- Closes one end of a switchboard row and is its visible skin. It should lie flush with the corner posts.
- Neighbours: two posts leave a recess 504 wide and 12 deep; base and top frames bound it, 1,910 apart. Along each side, the recess floor is a post flange 42 wide.
- The flanges have 4.3 pilots for thread-forming screws 5.5. From the recess centre: 230 to each side, at heights ±312.5 and ±912.5.
- Loads: a person leaning on it. The panel must be bonded to the earthed frame.
- Indoors, with drips from above. It comes off for service.
- 400 a year.

A flat sheet would lie at the bottom of the recess, 10 mm below the posts' faces. I make a shallow tray instead: 2 mm DC01, laser cut, with all four edges bent back 12 mm. The flanges stand on the posts, and the face comes out flush. They also stiffen a sheet almost 2 m tall.

The tray is 498 x 1,906. That leaves 3 mm at each side and 2 mm above and below for the tolerance of a welded frame.

The face is hollow behind its screws, so an ordinary screw would pull it in. The eight holes are 8.5 high, for screws with a shoulder 8 across and 12 long. The shoulder lands on the post and the head just holds the sheet. But a round hole gives its shoulder only 0.25 mm of play to each side. With eight of them the panel would go on only if the two posts' pilots were within 0.5 mm of 460 apart, and a welded frame can be 1 mm out. So only the four holes along one post are round. The four along the other are slots 11 wide, which allow 1.5 mm.

The same screws cut into the posts' steel, but they can't be the panel's only earth bond. Shoulder and tray are both 12 deep, so a flange bent 0.2 mm short leaves the heads clear of the sheet, even with the powder coat masked under them. So the panel has an M6 x 10 weld stud on its inner face, masked from the powder coat. The stud is as long as the tray is deep inside, so it stands beside the post's flange, 30 mm from its edge.

A 6 mm2 earth lead, 250 long, runs from the stud to the post. There its lug lies on metal scraped bare, under a thread-forming screw 5.5 with a toothed washer. The screw goes into a pilot meant for a partition, which is spare at the row's end and lies 50 mm from the stud. Lug, washer and head are about 7 high, and there is 10 mm of room behind the sheet. For service, the panel can be set down beside the frame before the lead is undone. The bond must still be measured, with the lead fitted.

The model, in build123d:

```python
"""End panel. Lies flush in the uprights' rebate."""

import math
from build123d import *

DEPTH = 600
HEIGHT = 2000
THICK = 2
SHOULDER_CLEAR = 8.5
SHOULDER_SLOT = 11  # width of the holes along one post, for the welded frame's tolerance
DRAFT = 1
RIM = 45  # height of the base and top frames
POST_STEP = 14
POST_ROW = 70
PANEL_INSET, PANEL_GAP, PANEL_DEPTH, PANEL_SCREW_Z = 51, 2, POST_STEP - THICK, (87.5, 687.5, 1312.5, 1912.5)
STUD, STUD_AT = 6, (-180, -287.5)  # the earth stud, level with a spare pilot in the post and clear of its flange
ACROSS = {"x": "yz", "y": "xz", "z": "xy"}  # the two coordinates of a sketch that lies square to each axis
CENTRE = ((0, 0),)


def sketch_plane(axis, at):
    return {"x": Plane.YZ.offset(at), "y": Plane.XZ.offset(-at), "z": Plane.XY.offset(at)}[axis]


def figure(axis, at, size, spots=CENTRE, r=0):
    """A sketch of circles (a diameter), rectangles (a pair) or polygons (a list), with corners of radius r."""
    with BuildSketch(sketch_plane(axis, at)) as sketch:
        with Locations(*spots):
            if isinstance(size, list):
                Polygon(*size, align=None)
            elif not isinstance(size, tuple):
                Circle(size / 2)
            elif r == min(size) / 2:
                SlotOverall(max(size), min(size), rotation=90 * (size[1] > size[0]))
            elif r:
                RectangleRounded(*size, r)
            else:
                Rectangle(*size)
        if r and isinstance(size, list):
            fillet(sketch.vertices(), r)
    return sketch.sketch


def raised(sketch, axis, span, mode=Mode.ADD, draft=0, r=0):
    """Extrudes a sketch along the axis over the span. With draft (degrees) it narrows toward the span's end."""
    way = Vector(*[(a == axis) * (span[1] - span[0]) for a in "xyz"])
    solids = [Solid.extrude(face, way) for face in sketch.faces()]
    if draft:
        root = Plane(sketch.faces()[0].center(), z_dir=way)
        solids = [solid.draft(solid.faces().sort_by(Axis(root.origin, way))[1:-1], root, draft) for solid in solids]
    if r:
        solids = [solid.fillet(r, [edge for edge in solid.edges() if abs((edge % 0).dot(way.normalized())) > 0.5]) for solid in solids]
    add(solids, mode=mode)


def pad(axis, span, size, spots=CENTRE, r=0, draft=0, mode=Mode.ADD):
    """Walls with a mould's draft keep their corner radius from end to end."""
    after = r if 0 < abs(draft) <= 2 * DRAFT and isinstance(size, tuple) and r < min(size) / 2 else 0
    raised(figure(axis, span[0], size, spots, r - after), axis, span, mode, draft, after)


def cut(axis, span, size, spots=CENTRE, r=0, draft=0):
    pad(axis, span, size, spots, r, draft, Mode.SUBTRACT)


def block(x, y, z, mode=Mode.ADD):
    with Locations((min(x), min(y), min(z))):
        Box(*(abs(b - a) for a, b in (x, y, z)), align=Align.MIN, mode=mode)


def both(size, middle=0):
    return middle - size / 2, middle + size / 2


def grid(us, vs):
    return [(u, v) for u in us for v in vs]


def folded(axis, span, line, t, inside=None):
    """Sheet or bar of thickness t that follows the middle line. The inside radius of its bends is t unless given, in heavy bar 1.5 t."""
    radius = (inside or (t if t < 6 else 1.5 * t)) + t / 2  # of the middle line
    points = [Vector(*p) for p in line]
    ways = [(b - a).normalized() for a, b in zip(points, points[1:])]
    lefts = [Vector(-w.Y, w.X) for w in ways]
    with BuildSketch(sketch_plane(axis, span[0])) as sketch:
        with BuildLine():
            for side in (t / 2, -t / 2):
                last = points[0] + lefts[0] * side
                for corner, a, b, left_a, left_b in zip(points[1:], ways, ways[1:], lefts, lefts[1:]):
                    setback = radius * math.tan(math.radians(a.get_angle(b)) / 2)
                    start, end = corner - a * setback + left_a * side, corner + b * setback + left_b * side
                    Line(last, start)
                    TangentArc(start, end, tangent=a)
                    last = end
                Line(last, points[-1] + lefts[-1] * side)
            for k in (0, -1):
                Line(points[k] + lefts[k] * t / 2, points[k] - lefts[k] * t / 2)
        make_face()
    raised(sketch.sketch, axis, span)


def tray(axis, span, u, v, t, without=()):
    """A folded tray, u by v outside, with its outer face at span[0] and the flanges' edges at span[1].
    without: the sides that have no flange, such as "+y". Corners are relieved, and closed to a gap of 0.3."""
    way = math.copysign(1, span[1] - span[0])
    floor, sizes = span[0] + way * t / 2, dict(zip(ACROSS[axis], (u, v)))

    def inset(name, by):
        return [edge + inward * by * (sign + name not in without) for edge, inward, sign in zip(sizes[name], (1, -1), "-+")]

    for across, along in (ACROSS[axis], ACROSS[axis][::-1]):
        low, high = inset(across, t / 2)
        flanges = [at for at, sign in zip((low, high), "-+") if sign + across not in without]
        line = [(low, span[1])] * (low in flanges) + [(low, floor), (high, floor)] + [(high, span[1])] * (high in flanges)
        folded(along, inset(along, 2 * t), [p if ACROSS[along][0] == across else p[::-1] for p in line], t)
        for at in flanges:
            block(**{across: both(t, at), along: inset(along, t + 0.2), axis: (span[0] + 2 * way * t, span[1])})


with BuildPart() as part:
    tray("x", (0, PANEL_DEPTH), both(DEPTH - 2 * PANEL_INSET), both(HEIGHT - 2 * RIM - 2 * PANEL_GAP), THICK)
    (fixed, floating), heights = both(DEPTH - 2 * POST_ROW), [z - HEIGHT / 2 for z in PANEL_SCREW_Z]
    cut("x", (0, THICK), SHOULDER_CLEAR, grid([fixed], heights))
    cut("x", (0, THICK), (SHOULDER_SLOT, SHOULDER_CLEAR), grid([floating], heights), r=SHOULDER_CLEAR / 2)
    pad("x", (THICK, PANEL_DEPTH), STUD, [STUD_AT])  # M6 x 10, welded on; masked from the powder coat

result = part.part
```
